Six of these per aircraft, 2,400 a year, hold a quadcopter's top deck 22 mm above its electronics deck. An M3 screw enters each end along the axis by up to 6 mm, through a 3.2 mm hole in a laminate deck, and at the tail a soft sleeve with a 5.4 mm bore is pushed over the post and must grip it. At assembly each post is spun on to its lower screw by hand, and held against turning while the screws are tightened. The battery above presses with up to 45 N in hard flight, which in the worst case lands on one post; the craft is flown outdoors in dry weather and every gram counts.

A round spacer with a thread at each end is a bar-turning job. Aluminium 6061-T6 keeps it light, and anodising protects it outdoors. A post that is smooth all round gives no hold against the turning screw, so this one has a fine straight knurl round one end, from 1 to 6 mm from the end face, for the fingers and, at the last turn, soft-jawed pliers. It is rolled before drilling, so that the thread stays round, and before anodising. The bar is first turned to 5.37 mm there, so that the crests rise to 5.5 mm and no further. At the tail this end goes down, so that the sleeve starts on the plain one.

The length is the deck spacing, 22 mm. The diameter is 5.5 mm, so the 5.4 mm sleeve is stretched by 0.1 mm and grips. Round an M3 thread this leaves a wall of 1.25 mm, and 1.05 mm under the knurl's 0.2 mm grooves.

Each thread is 8 mm deep, 2 mm more than the longest screw reaches, so a screw always clamps the deck before it runs out of thread. The 2.5 mm tapping hole goes right through, which takes one drilling and saves a little mass.

Edges have a 0.3 mm chamfer, which starts the sleeve and spares the laminate. The end face that remains outside the deck's hole is about 11 mm²; 45 N on it is 4 MPa, which laminate bears easily.

CAD program (build123d, mm):

```python
"""Short post."""

from build123d import *

SHORT_POST = 22
POST_D, POST_TAP, POST_CHAMFER = 5.5, 8, 0.3
POST_KNURL = (1, 6)  # a band at the lower end, to hold the post by
KNURL_DEEP, KNURL_GROOVES = 0.2, 28  # straight, about 0.6 pitch; its crests stay at POST_D
M3 = 3
M3_TAP_DRILL = 2.5
UP = (Align.CENTER, Align.CENTER, Align.MIN)
DOWN = (Align.CENTER, Align.CENTER, Align.MAX)
length = SHORT_POST

with BuildPart() as part:
    Cylinder(POST_D / 2, length, align=UP)
    chamfer(part.edges().filter_by(GeomType.CIRCLE), POST_CHAMFER)
    with BuildSketch(Plane.XY.offset(POST_KNURL[0])):
        with PolarLocations(POST_D / 2, KNURL_GROOVES, 180 / KNURL_GROOVES):
            RegularPolygon(KNURL_DEEP, 4)  # a square on its corner cuts a V
    extrude(amount=POST_KNURL[1] - POST_KNURL[0], mode=Mode.SUBTRACT)
    for end in (Plane.XY.offset(length), Plane(origin=(0, 0, 0), z_dir=(0, 0, -1))):
        with Locations(end):
            Cylinder(M3 / 2, POST_TAP, align=DOWN, mode=Mode.SUBTRACT)
    Hole(M3_TAP_DRILL / 2)

result = part.part
```
